At the end of a lever's axle, an M12 lock nut has to clamp the inner ring of a ball bearing, and this part passes the force on. The ring has a 15 mm bore with 0.3 mm corners and is 20.4 mm across; the seal and outer ring beyond it turn with the lever and must not be touched. The ring stands 0.5 mm proud of its 15 mm journal. From the journal's end the axle has a relief 3 mm long and 9.6 mm across, and the M12 thread begins beyond it. The nut is 18 mm across flats, and about 10 kN of clamping is expected. Forty-eight are used a year.

Put straight on the bearing, the nut would do two things wrong. Its corners are 20.8 mm across and would reach over the seal, and its flats would overlap the ring's face by only 1.2 mm.

A plain turned ring cures both. At 20 mm across it stays inside the inner ring's 20.4 mm. Its bore is 12.2 mm, so it centres on the thread while the nut bears on it all round. With a 0.5 mm chamfer outside and the bearing ring's own corner inside, the contact runs from 15.6 to 19 mm: 92 mm², or 108 MPa at 10 kN.

The nut presses nearer the axis than the bearing ring does, so the spacer is bent a little like a dished washer. Four millimetres of hardened and tempered 42CrMo4 keeps it flat.

The model, in FreeCAD:

```python
"""Thrust spacer."""

import FreeCAD as App
import Part
from FreeCAD import Vector

LEAD_IN = 0.5
THRUST_SPACER = 4

d, bore = 20, 12.2
r = bore / 2


def rims(shape, radius):
    """The circular edges of one radius."""
    return [e for e in shape.Edges if isinstance(e.Curve, Part.Circle) and abs(e.Curve.Radius - radius) < 1e-6]


piece = Part.makeCylinder(d / 2, THRUST_SPACER)
piece = piece.cut(Part.makeCylinder(r, THRUST_SPACER + 2, Vector(0, 0, -1)))

# free edges are chamfered
piece = piece.makeChamfer(LEAD_IN, rims(piece, d / 2))
piece = piece.makeChamfer(0.3, rims(piece, r))

result = piece
Part.show(result)
```
